Each shoulder of our humanoid hangs on a plate that stands between the torso's front and back plates. The two sides mirror each other, and we need 200 plates a year.

Use the point where the shoulder's axes meet: x outward along the pitch axis, y back, z up, in mm. The pitch axis rises outward by 10°, so z leans 10° inward from plumb. The pitch drive's output face is at x −50 and the arm turns beyond it. The drive's 72 mm nose passes the plate from inside; its body, 92 across, stops against the plate at x −61. Six M4 screws on an 83 mm circle go through 6 mm of plate.

The torso plates' inner faces are at y −58 and 50. Each has M4 holes at x −60, z ±14 and 4 mm dowels at z ±22.

A hoist post, 13 mm hexagon with an M8 stud 10 long, stands on top at x −58, y 37, z 50. Half the robot's 40.5 kg hangs from it. The drive gives up to 60 N m.

One plate can serve both shoulders if it is symmetrical top to bottom, because the right one then simply lies the other way up. So it has a hoist thread at both ends and uses only the upper one.

The edges set the thickness. M4 threads and dowels enter them endwise, and 10 mm leaves 3 mm of metal on each side. The drive wants only 6 mm, so a recess of 93 mm, 4 mm deep, lets its body in from behind. At the back edge this recess begins only 5.7 mm in from the mouths of the M4 holes and 1 mm from their axis, so their ends break into it. A 10 mm screw goes 6 mm deep there, and its tip has no gap left to the drive's body. The two back screws are therefore M4 x 8: they end 4 mm deep, over 1.5 mm short of the drive, and 4 mm of thread in 7075-T6 is enough, as the dowels take the shear. The threads in their holes stop 5 mm deep, just short of the recess, and only the tap drill's run-out breaks into it. The 60 N m go into the torso as a couple: 60 / 0.108 = 556 N at each edge, taken by two dowels.

An M8 thread is too large for 10 mm. A pad 3.5 mm thick widens the plate to 13.5 mm there, which also seats the post's hexagon and stays 1.5 mm clear of the turning arm.

The plate is milled from both faces in 7075-T6 and anodised, 100 mm high in the middle and 54 at the edges.

The part in build123d (millimetres):

```python
"""Shoulder plate. In the frame of the shoulder pitch axis."""

import math
from collections import namedtuple
from dataclasses import dataclass
from build123d import *

SHOULDER = (192, 8, 317)  # where pitch and roll axes meet, from the waist
SHOULDER_CANT = 10  # the pitch axis rises outward
SLIP = 0.04
SNUG = 0.02
LEAD_IN = 0.4
PITCH = {2: 0.4, 2.5: 0.45, 3: 0.5, 4: 0.7, 5: 0.8, 6: 1, 8: 1.25, 10: 1.5, 12: 1.5}  # coarse, but for the cable glands' M12
CLEAR = {2: 2.4, 2.5: 2.9, 3: 3.4, 4: 4.5, 5: 5.5, 6: 6.6, 8: 9, 2.9: 3.4}  # ISO 273 medium
COUNTERBORE = {2: 4.4, 2.5: 5.2, 3: 6.2, 4: 7.8, 5: 9.5, 2.9: 6.2}
BEARINGS = {"6002": (15, 20.4, 32, 9), "6202": (15, 21.5, 35, 11), "6704": (20, 22.6, 27, 4), "6800": (10, 12.9, 19, 5),
            "6804": (20, 23.7, 32, 7)}  # bore, inner ring, outside, width; all have two rubber seals
X, Y, Z = Vector(1, 0, 0), Vector(0, 1, 0), Vector(0, 0, 1)
CUT = Mode.SUBTRACT
LOW = (Align.CENTER, Align.CENTER, Align.MIN)
Bolts = namedtuple("Bolts", "size length grip spots")  # spots: under each head, z toward the head
Dowels = namedtuple("Dowels", "size length sunk spots")  # spots: on the joint face, z out of the piece that they are pressed into


def facing(point, way, across=None):
    """A place whose z points along way."""
    way = Vector(way)
    return Location(Plane(Vector(point), across or (X if abs(way.X) < 0.5 else Y), way))


def polar(radius, angle):
    return radius * math.cos(math.radians(angle)), radius * math.sin(math.radians(angle))


def on_circle(diameter, count, z=0, start=None):
    """Evenly spaced places; without a start they straddle the x axis."""
    start = 180 / count if start is None else start
    return [Pos(*polar(diameter / 2, start + 360 * k / count), z) for k in range(count)]


def bolts(size, length, grip, way, points):
    return Bolts(size, length, grip, [facing(p, way) for p in points])


def dowels(size, length, sunk, way, points):
    return Dowels(size, length, sunk, [facing(p, way) for p in points])


def moved(at, screws):
    return screws._replace(spots=[at * spot for spot in screws.spots])


def turned(profile, at=Location(), mode=Mode.ADD):
    """Revolves (radius, z) corners about z; a third number is that corner's chamfer."""
    corners = []
    for k, (r, z, *edge) in enumerate(profile):
        here = Vector(r, z)
        near = [Vector(*p[:2]) for p in (profile[k - 1], profile[(k + 1) % len(profile)])]
        corners += [here + (p - here).normalized() * edge[0] for p in near] if edge else [here]
    section = Face(Wire.make_polygon([(c.X, 0, c.Y) for c in corners]))
    with Locations(*(at if isinstance(at, list) else [at])):
        add(Solid.revolve(section, 360, Axis.Z), mode=mode)


def rod(diameter, z0, z1, at=Location(), mode=Mode.ADD):
    with Locations(*[spot * Pos(0, 0, min(z0, z1)) for spot in (at if isinstance(at, list) else [at])]):
        Cylinder(diameter / 2, abs(z1 - z0), align=LOW, mode=mode)


def bore(diameter, z0, z1, at=Location()):
    rod(diameter, z0, z1, at, CUT)


def outline(*corners):
    """A flat face through (u, v) corners; a third number rounds that corner."""
    with BuildSketch(mode=Mode.PRIVATE) as sketch:
        add(Face(Wire.make_polygon([c[:2] for c in corners])))
        for u, v, *radius in corners:
            if radius and radius[0]:
                fillet(sketch.vertices().sort_by_distance((u, v, 0))[0], radius[0])
    return sketch.sketch_local.face()


def laid(face, axis, height):
    """A face set square to "x" (drawn in y, z), "y" (drawn in x, z) or "z" (drawn in x, y)."""
    plane, way = {"x": (Plane.YZ, X), "y": (Plane.XZ, Y), "z": (Plane.XY, Z)}[axis]
    return Pos(way * height) * plane.location * face


def slab(face, axis, start, end, mode=Mode.ADD, at=Location()):
    """Extrudes a face along an axis."""
    extrude(at * laid(face, axis, start), end - start, dir=(at * Pos({"x": X, "y": Y, "z": Z}[axis])).position - at.position, mode=mode)


def clearance(screws, sunk=0):
    """Clearance holes, counterbored over the length sunk."""
    bore(CLEAR[screws.size], -screws.grip - 0.5, 0.5, screws.spots)
    if sunk:
        bore(COUNTERBORE[screws.size], 0, sunk, screws.spots)


def tapped(screws, through=0):
    """Threads at the major diameter: through that thickness, or blind with the tap drill's run-out."""
    major, pitch, mouth = screws.size / 2, PITCH[screws.size], -screws.grip
    if through:
        return bore(screws.size, mouth - through, mouth, screws.spots)
    core, end = major - pitch / 2, -screws.length - 1.5 * pitch
    floor = end - 2 * pitch
    turned([(0, mouth), (major, mouth), (major, end), (core, end), (core, floor), (0, floor - 0.36 * core)], screws.spots, CUT)


def dowel_seats(pins):
    bore(pins.size - SNUG, -pins.sunk, 0.5, pins.spots)


@dataclass(frozen=True)
class Drive:
    name: str
    outside: float
    nose: float
    shoulder: float  # below the output face
    plate: float  # of the link that carries it
    mount: tuple  # thread, length, circle, count
    output: tuple  # thread, circle, count, engagement
    pin: float  # two drive pins on the output circle
    pilot: float
    length: float
    roller: tuple = ()  # crossed-roller bearing: bore, outside, width
    gears: tuple = ()  # planetary: module, teeth of the sun and of a planet's rear and front step, planets, width of a step
    step: float = 0  # seat of the ring gear's flange, below the output face
    ring_screw: tuple = ()  # thread, length, circle, grip, count
    seal: tuple = ()  # shaft, outside, width
    stator: tuple = ()  # outside, bore, length
    magnets: float = 0  # depth of the rotor ring
    balls: tuple = ()  # the rotor's front and rear bearing
    tube: tuple = ()  # outside, bore
    board: float = 0
    cover_screw: tuple = ()  # thread, length, circle
    clamp_screw: tuple = ()  # thread, and the angles on the output circle
    encoder: tuple = ()  # outside of its two magnet discs, and the circle that their chips lie on
    leads: tuple = ()  # a phase lead over its insulation, and the circle on which the leads leave the winding
    grooves: tuple = ()  # rows of cooling grooves: the first one's upper flank, count, pitch, depth
    relief: tuple = ()  # pockets between the housing's mounting screws: width, depth, and degrees of arc
    rim_relief: float = 0  # width of the pockets between the cover's screws

    @property
    def teeth(self):
        """Sun, fixed ring and output ring. The sun and the fixed ring mesh with the planets' rear step, the output ring with their front step."""
        _, sun, rear, front, _, _ = self.gears
        return sun, sun + 2 * rear, sun + rear + front

    @property
    def carrier_ratio(self):
        """Turns of the motor for one of the planet carrier."""
        sun, fixed, _ = self.teeth
        return 1 + fixed / sun

    @property
    def ratio(self):
        if not self.gears:
            return -WAVE_RATIO
        (_, _, rear, front, _, _), (_, fixed, output) = self.gears, self.teeth
        return self.carrier_ratio / (1 - fixed * front / (output * rear))

    @property
    def roller_end(self):
        return -LIP_END - self.roller[2]

    @property
    def hub_face(self):
        """Of the reducer's output, whose spigot enters the roller bearing."""
        return self.roller_end + HUB_SPIGOT

    @property
    def ball_end(self):
        return self.hub_face - BEARINGS[self.balls[0]][3]

    @property
    def rows(self):
        """Front and rear face of the planets' front step, and of their rear step."""
        start, wide = self.ball_end - 2, self.gears[5]
        return (start, start - wide), (start - wide - 0.5, start - 2 * wide - 0.5)

    @property
    def ring_face(self):
        return self.rows[1][0] + 0.2 if self.gears else REGISTER - self.step

    @property
    def partition(self):
        """The seal plate's front face."""
        return self.rows[1][1] - 2 if self.gears else -self.step - self.ring_screw[3]

    @property
    def seal_end(self):
        return self.partition - PARTITION - (2.2 if self.gears else 0)

    @property
    def stator_face(self):
        return -self.step - self.ring_screw[3] - self.ring_screw[0] - WINDING_GAP

    @property
    def rear(self):
        return COVER_DEPTH + SHIELD_DEPTH - self.length

    @property
    def seat(self):
        """From the output face to the near face of the carrying plate."""
        return self.shoulder - self.plate


LIP_END = 3
HUB_SPIGOT = 1.5
PARTITION = 1.2
SHIELD_DEPTH = 7
COVER_DEPTH = 6.5
WINDING_GAP = 1
WAVE_RATIO = 100
REGISTER = 2.5
MEDIUM = Drive("Medium", 92, 72, 11, 6, (4, 12, 83, 6), (4, 38, 6, 8), 5, 20, 65,
               roller=(50, 66, 8), gears=(0.55, 51, 27, 24, 6, 5), step=25, ring_screw=(2.5, 8, 71, 2.5, 9), seal=(25, 32, 4), stator=(78, 60, 18), magnets=4,
               balls=("6704", "6804"), tube=(17, 14), board=74, cover_screw=(3, 16, 85), clamp_screw=(4, (60, 120, 240, 300)), encoder=(34.5, 27),
               leads=(2.6, 65), grooves=((-22, 4, 4.5, 5),), relief=(6, 9, 39), rim_relief=4)


def mount_bolts(drive):
    size, length, circle, count = drive.mount
    return Bolts(size, length, drive.plate, on_circle(circle, count, -drive.seat))


def lead_in(diameter, at):
    """Chamfers the mouth of a bore that runs from z = 0 toward +z."""
    turned([(0, 0), (diameter / 2 + LEAD_IN, 0), (diameter / 2, LEAD_IN), (0, LEAD_IN)], at, CUT)


def seat_for(drive, at, room=0, chamfered=True):
    """In a link: the bore for a module's nose, its screw holes, and room for its body."""
    bore(drive.nose + SLIP, -drive.shoulder - 1, 1 - drive.seat, at)
    if chamfered:
        lead_in(drive.nose + SLIP, at * Pos(0, 0, -drive.shoulder))
    clearance(moved(at, mount_bolts(drive)))
    if room:
        bore(drive.outside + 1, -drive.shoulder - room, -drive.shoulder, at)


FRONT_IN = -50
BACK_IN = 58
PLATE = 4
PITCH_FACE = -50
FRONT_OUT, BACK_OUT = FRONT_IN - PLATE, BACK_IN + PLATE
CANT = Pos(SHOULDER) * Rot(0, -SHOULDER_CANT, 0)  # x along the left shoulder pitch axis
SHOULDER_PITCH_AT = facing((PITCH_FACE, 0, 0), X)
WING_X = PITCH_FACE - MEDIUM.seat - 5
WING_SPOTS, WING_PINS = ([(p.X, p.Z) for p in ((CANT * Pos(WING_X, 0, s * z)).position for s in (-1, 1))] for z in (14, 22))


def frame_bolts(spots, way):
    """The back ones are shorter, to end clear of the drive's body."""
    return bolts(4, 10 if way.Y < 0 else 8, PLATE, way, [(x, FRONT_OUT if way.Y < 0 else BACK_OUT, z) for x, z in spots])


def frame_dowels(spots, way):
    """They take the shear between the plates and what lies between them."""
    return dowels(4, 10, 10 - PLATE, way, [(x, FRONT_IN if way.Y < 0 else BACK_IN, z) for x, z in spots])


WING_HALF = 50
WING_PAD = 3.5
HOIST_Y = 37
HOIST_BOLTS = [bolts(8, 10, 0, Z * s, [(WING_X + WING_PAD / 2, HOIST_Y, s * WING_HALF)]) for s in (1, -1)]  # the right plate lies the other way up


def edge_threads(spots, pins=(), at=Location()):
    for way in Y, -Y:
        tapped(moved(at, frame_bolts(spots, way)))
        if pins:
            dowel_seats(moved(at, frame_dowels(pins, way)))


front, back = FRONT_IN - SHOULDER[1], BACK_IN - SHOULDER[1]
with BuildPart() as plate:
    upper = [(back, 27, 0), (HOIST_Y + 8, WING_HALF, 2), (-22, WING_HALF, 30), (front, 27, 0)]
    slab(outline(*upper, *[(y, -z, r) for y, z, r in reversed(upper)]), "x", WING_X - 5, WING_X + 5)
    for s, screws in zip((1, -1), HOIST_BOLTS):
        slab(outline((HOIST_Y - 7, s * WING_HALF), (HOIST_Y - 7, s * 35, 4), (HOIST_Y + 7, s * 35, 4), (HOIST_Y + 7, s * WING_HALF)), "x", WING_X + 5, WING_X + 5 + WING_PAD)
        tapped(screws)
    seat_for(MEDIUM, SHOULDER_PITCH_AT, room=4)
    edge_threads(WING_SPOTS, WING_PINS, CANT.inverse())

result = plate.part
```
